Here the servo's torque gets serious: 0.64 N m passes through this wheel at stall, with 85 N on its teeth, at up to 200 rpm.

Heights from the servo's base, distances from the wheel's axis, mm. It is driven 50:12 by a hardened pinion of module 0.3, shift +0.5, 9.3 away, with full teeth from z33 to z35.85. It is pressed up to a shoulder at z33.4 on a hardened pinion of 13 teeth, module 0.4, shift +0.5, whose upper teeth are turned down to ø5.6 as far as z36.1.

There is little space. The output wheel turns just below, its top at z33. The roof is at z36.2. A collar ø6.75 on the output shaft stands 11.2 away. Grease is present, water isn't. We build 10,000 servos a year with one each.

With 85 N on module 0.3 teeth I estimate 1,530 MPa on the flanks. Brass won't take that, so this is 16MnCr5, turned, broached, hobbed and then case-hardened. The flank stress is the point to test first.

The teeth are as wide as the gap allows with some clearance: 2.5 mm, from z 33.4 to 35.9, which leaves 0.4 above the output wheel and 0.3 below the roof. There is no height for a hub, so the wheel is flat.

Fifty teeth with a shift of −0.5 keep the 9.3 mm centres and bring the tip radius to 7.65 mm, about 0.17 clear of the output's collar. Unshifted teeth would all but touch it.

The toothed hole is 0.04 under the pinion's ø5.6, so the pinion's own teeth carry the torque. It is chamfered below, where the pinion enters.

CAD program (CadQuery, mm):

```python
"""Third wheel."""

from math import acos, cos, pi, radians, sin, tan
import cadquery as cq

WHEEL_3 = (0.3, 50, -0.5)
PINION_3 = (0.4, 13, 0.5)
PRESSURE_ANGLE, BACKLASH = 20, 0.015  # backlash off each gear's teeth


def tip_d(gear):
    module, teeth, shift = gear
    return module * (teeth + 2 + 2 * shift)


def root_d(gear):
    return tip_d(gear) - 4.5 * gear[0]


Z_WHEEL_3 = (33.4, 35.9)
BORE_EDGE = 0.1
STUB_3 = (5.6, 4.9)
STUB_GRIP = 0.04


def level(z):
    return cq.Workplane("XY").workplane(offset=z)


def polar(r, angle):
    return r * cos(angle), r * sin(angle)


def gear_outline(gear, z):
    """Involute spur teeth, the first on +X."""
    module, teeth, shift = gear
    alpha = radians(PRESSURE_ANGLE)
    pitch_r, tip_r = module * teeth / 2, tip_d(gear) / 2
    base_r, root_r = pitch_r * cos(alpha), root_d(gear) / 2
    thickness = module * (pi / 2 + 2 * shift * tan(alpha)) - BACKLASH

    def half_angle(r):
        roll = acos(min(base_r / r, 1))
        return thickness / (2 * pitch_r) + tan(alpha) - alpha - tan(roll) + roll

    start_r = max(root_r, base_r)
    mid_r = (start_r + tip_r) / 2
    step = 2 * pi / teeth
    outline = level(z).moveTo(*polar(root_r, -half_angle(root_r)))
    for k in range(teeth):
        at = k * step
        if start_r > root_r:
            outline = outline.lineTo(*polar(start_r, at - half_angle(start_r)))
        outline = (
            outline
            .threePointArc(polar(mid_r, at - half_angle(mid_r)), polar(tip_r, at - half_angle(tip_r)))
            .threePointArc(polar(tip_r, at), polar(tip_r, at + half_angle(tip_r)))
            .threePointArc(polar(mid_r, at + half_angle(mid_r)), polar(start_r, at + half_angle(start_r)))
        )
        if start_r > root_r:
            outline = outline.lineTo(*polar(root_r, at + half_angle(root_r)))
        outline = outline.threePointArc(
            polar(root_r, at + step / 2), polar(root_r, at + step - half_angle(root_r))
        )
    return outline.close()


def toothed_hole(pinion, stub, z, height):
    """The hole in a wheel that takes the turned-down teeth of its pinion."""
    return (
        gear_outline(pinion, z).extrude(height)
        .intersect(level(z).circle((stub[0] - STUB_GRIP) / 2).extrude(height))
        .union(level(z).circle(stub[1] / 2).extrude(height))
    )


gear = WHEEL_3
span = Z_WHEEL_3
on_pinion = PINION_3
stub = STUB_3

mouth_r = stub[0] / 2 + BORE_EDGE / 2
height = span[1] - span[0]
mouth = (
    cq.Workplane("XZ")
    .polyline([(0, span[0]), (mouth_r, span[0]), (0, span[0] + mouth_r)])
    .close()
    .revolve(360, (0, 0, 0), (0, 1, 0))
)

result = (
    gear_outline(gear, span[0])
    .extrude(height)
    .cut(mouth)
    .cut(toothed_hole(on_pinion, stub, span[0], height))
)
```
